- Outboard half of the hip case through which a robot's straight leg slides. Four a year, indoors.
- Datum: leg axis at mid-case; x forward, y along the leg, z outboard. The inner half meets it at z = 0.
- Leg: octagonal tube, 35 mm across flats, with 16 mm belts behind it to x = −24. Beyond y = ±54 cable ties come in with it, 1 mm thick, their heads to x = −27.
- Two geared shafts along z, in bearings from z = 26 to 31: 8 × 16 × 5 at x = −72, 12 × 21 × 5 at x = −37. Gears below them: 44 and 33 mm across.
- Pins ending at z = 18: 4 mm at (−30, ±50) and (24, ±44), with 13 mm rollers; 8 mm at (−39, ±27), with 32 mm belt idlers, which shift 1.5 mm each way along y before M4 set screws at z = 14. Rollers and idlers reach z = 8; between the idlers the belt loops back round a pulley at x = −72.
- Two guide rollers, 13 × 16 mm, on 4 mm pins along x at y = ±53, z = 24; 470 N peak each, adjustable onto the tube.
- Motor unit, 86 mm across, on z = 33 around x = −37, with a 17.8 mm pilot and four M3 screws 38 mm from its axis, at 50, 135, 225 and 310° from x.
- At the ends of the stroke the leg's cap, 48 mm wide, meets the case 67 mm above mid-case, and the ankle housing meets a rubber buffer, 18 × 22 × 12 mm, glued on 67 mm below. The half serves both legs, so either end may be up.
- The half must lift off its bearings.

This half has to hold two gear shafts at their 35 mm spacing and still come off by hand. I print it in PETG on its outer face, then finish the seats of bearings, dowels and the pins along z in one milling set-up, so that the spacing comes from the machine and not from the print. The bearing seats are cut at nominal size, without the squeeze usual in plastic, so the half lifts off.

In side view the case is a wedge, 168 mm high at the rear and 110 mm at the front, with a round bulge over the gears. The height lets the outer rollers stand 106 mm apart. Their pins lie in slots with 0.5 mm of travel each way, and two M3 set screws behind each roller bring it onto the tube. The mill can't reach these slots from the mating face, and their 0.06 mm of side play is finer than a print holds, so I file them out from the rear until the pins slide.

Behind the larger bearing an 18 mm hole runs through the face and centres the motor unit. Two 4 mm dowels locate the half; six M4 and two M3 screws close it.

CAD program (FreeCAD, mm):

```python
"""Outer case."""

import math
import FreeCAD as App
import Part
from FreeCAD import Vector

LEAD = 0.5  # lead-in at seats and shaft ends
GAP = 0.5  # axial room between pieces that turn past each other
SLIP = 0.2
EASY = 0.02  # a journal, a dowel or a hexagon that is slid in by hand
BOND, PRELOAD = 0.06, 0.3  # room for retaining compound round a pin; rollers and clamps sink into the belt
CLEAR = {3: 3.4, 4: 4.5}
INSERT = {3: 6}  # lengths of the heat-set inserts
CAP_HEAD = {3: 5.5, 4: 7}  # ISO 4762
NUTS = {  # name: standard, thread, flats, hexagon, overall
    "Plain nut M3": ("ISO4032", 3, 5.5, 2.4, 2.4), "Plain nut M4": ("ISO4032", 4, 7, 3.2, 3.2)}
BEARINGS = {  # ISO 15: bore, outside, width
    "688": (8, 16, 5), "6801": (12, 21, 5)}
RING_BOLT_R = 38
TUBE = 35
BELT_W = 16
BELT_BACK = 1.7
BELT_MESH = 2.8
BELT_X = -TUBE / 2 - 2 * BELT_BACK - BELT_MESH  # the back of the drive belt
TIE = (2.5, 1)
TIE_HEAD = (3.5, 4.5, 4)
CASE_HALF, CASE_NOSE, CASE_NOTCH = 33, 12, (25.5, 67)
CASE_EDGE = ((-37, 84), (-33, 84), (8, 62), (39, 55))
SLIDE_X = -37
LOBE_D = (52, 98)
CASE_SCREWS, CASE_SCREW_SEAT, NOSE_SCREW, NOSE_SCREW_SEAT = ((-32, 62), (24, 31), (-60, 36)), 27, (35, 48), 24
CASE_DOWEL, CASE_DOWELS = (4, 12), ((30, 0), (-68, 30))
SIDE_ROLLER_Y, SIDE_WINDOW = 53, 9
ROLLER_D, ROLLER_PIN, ROLLER_ROOM, REAR_ROLLER_Y, FRONT_ROLLER_Y = 13, (4, 36), 9, 50, 44
SIDE_JACK_X, SIDE_JACK_NUT, SIDE_TRAVEL = 13.5, 27.5, 0.5  # set screws bring the outer rollers onto the tube
IDLER_D = 32
IDLER_PIN = (8, 36)
IDLER_Y = 27
IDLER_TRAVEL = 1.5
IDLER_JACK_Z = 14
IDLER_JACK_NUT = 35
TIE_ROOM, TIE_ROOM_Y = 0.6, 54  # from here outward both mouths clear the ties
HERRING_Z = (17, 23)
HERRING_M = 1.75
HERRING_TO = 25.5
PULLEY_X = SLIDE_X - HERRING_M * sum(HERRING_Z) / 2
PULLEY_ROOM = 38
SLIDE_BOLT_ANGLES = (50, 135, 225, 310)
CENTRE = ((0, 0),)

# Planes, named after the directions of their own x and y
XY = App.Placement()
YZ = App.Placement(Vector(0, 0, 0), App.Rotation(Vector(1, 1, 1), 120))
ZX = App.Placement(Vector(0, 0, 0), App.Rotation(Vector(1, 1, 1), 240))


def polar(r, angles, centre=(0, 0)):
    return [(centre[0] + r * math.cos(math.radians(a)), centre[1] + r * math.sin(math.radians(a))) for a in angles]


def paired(points):
    """The points and their mirror images across x."""
    return [(x, s * y) for x, y in points for s in (1, -1)]


def corners(w, h, centre=(0, 0)):
    return [(centre[0] + i * w / 2, centre[1] + k * h / 2) for i in (-1, 1) for k in (-1, 1)]


def bore(d, z0, z1, at=CENTRE, on=XY):
    return [Part.makeCylinder(d / 2, abs(z1 - z0), Vector(x, y, min(z0, z1))).transformed(on.toMatrix()) for x, y in at]


def seat(d, mouth, floor, at=CENTRE):
    """A bore with a lead-in."""
    return bore(d, mouth, floor, at) + [Part.makeCone(d / 2 + LEAD, d / 2, LEAD, Vector(x, y, mouth)) for x, y in at]


def bearing_seat(size, mouth, relief, at=CENTRE):
    """The seat of an outer ring, and behind it a shoulder that clears the inner ring."""
    d, outside, width = BEARINGS[size]
    floor = mouth + width
    return seat(outside, mouth, floor, at) + bore(round(outside - (outside - d) / 3), floor, floor + relief, at)


def insert_holes(m, mouth, way, at, extra=2):
    return bore(m + 1, mouth, mouth + way * (INSERT[m] + extra), at)


def screw_holes(m, top, head, end, at):
    """Clearance holes, counterbored from top down to the head."""
    return bore(CLEAR[m], head, end, at) + bore(CAP_HEAD[m] + 0.7, top, head, at)


def pocket(profile, z0, z1, at=CENTRE, on=XY):
    depth = Vector(0, 0, abs(z1 - z0))
    return [profile.translated(Vector(x, y, min(z0, z1))).extrude(depth).transformed(on.toMatrix()) for x, y in at]


def block(x, y, z):
    return Part.makeBox(*(abs(b - a) for a, b in (x, y, z)), Vector(min(x), min(y), min(z)))


def outline(points):
    return Part.Face(Part.makePolygon([Vector(x, y, 0) for x, y in [*points, points[0]]]))


def rounded(w, h, r):
    x, y = w / 2 - r, h / 2 - r
    return outline([(-x, -y), (x, -y), (x, y), (-x, y)]).makeOffset2D(r)


def oblong(length, width, turn=0):
    x, r = (length - width) / 2, width / 2
    face = Part.Face(Part.Wire([
        Part.LineSegment(Vector(-x, -r, 0), Vector(x, -r, 0)).toShape(),
        Part.Arc(Vector(x, -r, 0), Vector(x + r, 0, 0), Vector(x, r, 0)).toShape(),
        Part.LineSegment(Vector(x, r, 0), Vector(-x, r, 0)).toShape(),
        Part.Arc(Vector(-x, r, 0), Vector(-x - r, 0, 0), Vector(-x, -r, 0)).toShape()]))
    return face.rotated(Vector(0, 0, 0), Vector(0, 0, 1), turn)


def polygon(across_flats, sides):
    r = across_flats / 2 / math.cos(math.pi / sides)
    return outline(polar(r, [(2 * i + 1) * 180 / sides for i in range(sides)]))


def teardrop(d0, d1, length, x=0):
    """Two circles on the x axis and the tangents between them."""
    a = math.degrees(math.acos((d0 - d1) / 2 / length))
    p0, p1, p2, p3 = [Vector(u, v, 0) for u, v in polar(d0 / 2, (a, -a), (x, 0)) + polar(d1 / 2, (-a, a), (x + length, 0))]
    return Part.Face(Part.Wire([
        Part.Arc(p0, Vector(x - d0 / 2, 0, 0), p1).toShape(),
        Part.LineSegment(p1, p2).toShape(),
        Part.Arc(p2, Vector(x + length + d1 / 2, 0, 0), p3).toShape(),
        Part.LineSegment(p3, p0).toShape()]))


SLIDE_AT, PULLEY_AT = ((SLIDE_X, 0),), ((PULLEY_X, 0),)
REAR_ROLLERS = paired([(BELT_X + PRELOAD - ROLLER_D / 2, REAR_ROLLER_Y)])
FRONT_ROLLERS = paired([(TUBE / 2 + ROLLER_D / 2, FRONT_ROLLER_Y)])
IDLER_X = BELT_X + PRELOAD - IDLER_D / 2
IDLERS = paired([(IDLER_X, IDLER_Y)])
SIDE_ROLLER_Z = TUBE / 2 + ROLLER_D / 2
SIDE_JACKS = corners(2 * SIDE_JACK_X, 2 * SIDE_ROLLER_Y)
SIDE_PINS = [(s * SIDE_ROLLER_Y, SIDE_ROLLER_Z) for s in (1, -1)]


def bundle(grow):
    """The line that a strap takes round tube and belts."""
    half = polar(TUBE / 2 / math.cos(math.pi / 8), (22.5, 67.5, 112.5)) + [(BELT_X, BELT_W / 2)]
    return outline(half + [(x, -y) for x, y in half[::-1]]).makeOffset2D(grow)


def case_lobe():
    """The bulge round gears, pulley and idlers."""
    lobe = teardrop(*LOBE_D, SLIDE_X - PULLEY_X, PULLEY_X).extrude(Vector(0, 0, CASE_HALF))
    return lobe.makeChamfer(2, [e for e in lobe.Edges if e.CenterOfMass.z > CASE_HALF - 0.01])


def nose_rounding():
    """What is taken off the case's front edge, seen along the leg."""
    x, z, end = CASE_EDGE[-1][0] - CASE_NOSE, CASE_HALF - CASE_NOSE, CASE_EDGE[0][1]
    corner = block((x, x + 2 * CASE_NOSE), (-end, end), (z, z + 2 * CASE_NOSE))
    return corner.cut(Part.makeCylinder(CASE_NOSE, 2 * end, Vector(x, -end, z), Vector(0, 1, 0)))


def case_body():
    """The case before anything is hollowed out."""
    rear, front = CASE_EDGE[0][0], CASE_EDGE[-1][0]
    edge = [(x, -y) for x, y in CASE_EDGE] + list(CASE_EDGE[::-1])
    body = outline(edge).extrude(Vector(0, 0, CASE_HALF))
    body = body.makeFillet(60, [e for e in body.Edges if abs(e.CenterOfMass.x - CASE_EDGE[2][0]) < 1
                                and abs(e.CenterOfMass.z - CASE_HALF / 2) < 0.01])
    body = body.makeChamfer(2, [e for e in body.Edges if e.CenterOfMass.z > CASE_HALF - 0.01
                                and rear + 0.1 < e.CenterOfMass.x < front - 0.1])
    return body.cut(nose_rounding()).fuse(case_lobe()).removeSplitter()


rear, end = CASE_EDGE[0]
room, pin_floor = ROLLER_ROOM, ROLLER_PIN[1] / 2 + SLIP
_, _, nut_flats, nut_high, _ = NUTS["Plain nut M4"]
cuts = []
for s in (1, -1):
    cuts.append(block((rear, 0), (s * CASE_NOTCH[1], s * end), (0, CASE_NOTCH[0])))  # takes the cap's skirt above, the buffers below
    cuts += pocket(bundle(TIE[1] + TIE_ROOM).rotated(Vector(0, 0, 0), Vector(0, 0, 1), 90), s * TIE_ROOM_Y, s * end, on=ZX)
    cuts.append(block((BELT_X - TIE_HEAD[0] - TIE_ROOM, 0), (s * TIE_ROOM_Y, s * end), (0, TIE_HEAD[1] / 2 + TIE_ROOM)))
cuts += pocket(polygon(TUBE + 2, 8), -end, end, on=ZX)
cuts.append(block((BELT_X - 1, 0), (-end, end), (0, room)))
cuts += bore(ROLLER_D + 2, 0, room, REAR_ROLLERS + FRONT_ROLLERS)
for x, y in REAR_ROLLERS:  # their slots are open to the rear
    cuts.append(block((rear - 6, x), (y - ROLLER_D / 2 - 1, y + ROLLER_D / 2 + 1), (0, room)))
cuts += seat(ROLLER_PIN[0] + SLIP / 2, room, pin_floor, REAR_ROLLERS + FRONT_ROLLERS)
cuts += pocket(oblong(2 * ROLLER_D, ROLLER_D + 2, 90), -ROLLER_ROOM, ROLLER_ROOM, [(y, z - (ROLLER_D / 2 - 1)) for y, z in SIDE_PINS], YZ)

cuts.append(block((PULLEY_X, IDLER_X), (-PULLEY_ROOM / 2, PULLEY_ROOM / 2), (0, room)))  # the bight's way
cuts.append(block((IDLER_X, BELT_X), (-REAR_ROLLER_Y, REAR_ROLLER_Y), (0, room)))
cuts += pocket(oblong(IDLER_D + 2 + 2 * IDLER_TRAVEL, IDLER_D + 2, 90), 0, room, IDLERS)
cuts += pocket(oblong(IDLER_PIN[0] + SLIP / 2 + 2 * IDLER_TRAVEL, IDLER_PIN[0] + SLIP / 2, 90), room, pin_floor, IDLERS)
for s in (1, -1):
    cuts.append(block((IDLER_X - (nut_flats + SLIP) / 2, IDLER_X + (nut_flats + SLIP) / 2),
                      (s * (IDLER_JACK_NUT - SLIP), s * (IDLER_JACK_NUT + nut_high)), (room, pin_floor)))
    cuts += bore(CLEAR[4], s * IDLER_Y, s * LOBE_D[1] / 2, [(IDLER_JACK_Z, IDLER_X)], ZX)

roof, (_, _, nut_flats, nut_high, _) = HERRING_TO + GAP, NUTS["Plain nut M3"]
cuts += bore(HERRING_M * (HERRING_Z[1] + 2) + 2.5, 0, roof, PULLEY_AT)
cuts += bore(HERRING_M * (HERRING_Z[0] + 2) + 2, 0, roof, SLIDE_AT)
cuts += bearing_seat("688", roof, GAP, PULLEY_AT)  # at size, so that this half lifts off its bearings
cuts += bearing_seat("6801", roof, 2, SLIDE_AT)
cuts += pocket(oblong(ROLLER_PIN[0] + BOND + 2 * SIDE_TRAVEL, ROLLER_PIN[0] + BOND, 90), rear, pin_floor, SIDE_PINS, YZ)
windows = paired([(0, SIDE_ROLLER_Y)])
cuts += bore(SIDE_WINDOW, SIDE_ROLLER_Z, CASE_HALF, windows)
cuts += pocket(rounded(2 * SIDE_JACK_X + nut_flats + 1.5, nut_flats + SLIP, 0.5), SIDE_JACK_NUT - SLIP, SIDE_JACK_NUT + nut_high, windows)
cuts += bore(CLEAR[3], SIDE_ROLLER_Z, CASE_HALF, SIDE_JACKS)
cuts += screw_holes(4, CASE_HALF, CASE_SCREW_SEAT, 0, paired(CASE_SCREWS))
cuts += screw_holes(3, CASE_HALF, NOSE_SCREW_SEAT, 0, paired([NOSE_SCREW]))
cuts += pocket(oblong(CASE_NOSE, CAP_HEAD[3] + 0.7), NOSE_SCREW_SEAT, CASE_HALF, paired([(NOSE_SCREW[0] + 3, NOSE_SCREW[1])]))  # these counterbores open to the nose
cuts += seat(CASE_DOWEL[0] + EASY, 0, CASE_DOWEL[1] / 2 + 1, CASE_DOWELS)
cuts += insert_holes(3, CASE_HALF, -1, polar(RING_BOLT_R, SLIDE_BOLT_ANGLES, SLIDE_AT[0]))

case = case_body()
for tool in cuts:
    case = case.cut(tool)

result = case.removeSplitter()
Part.show(result)
```
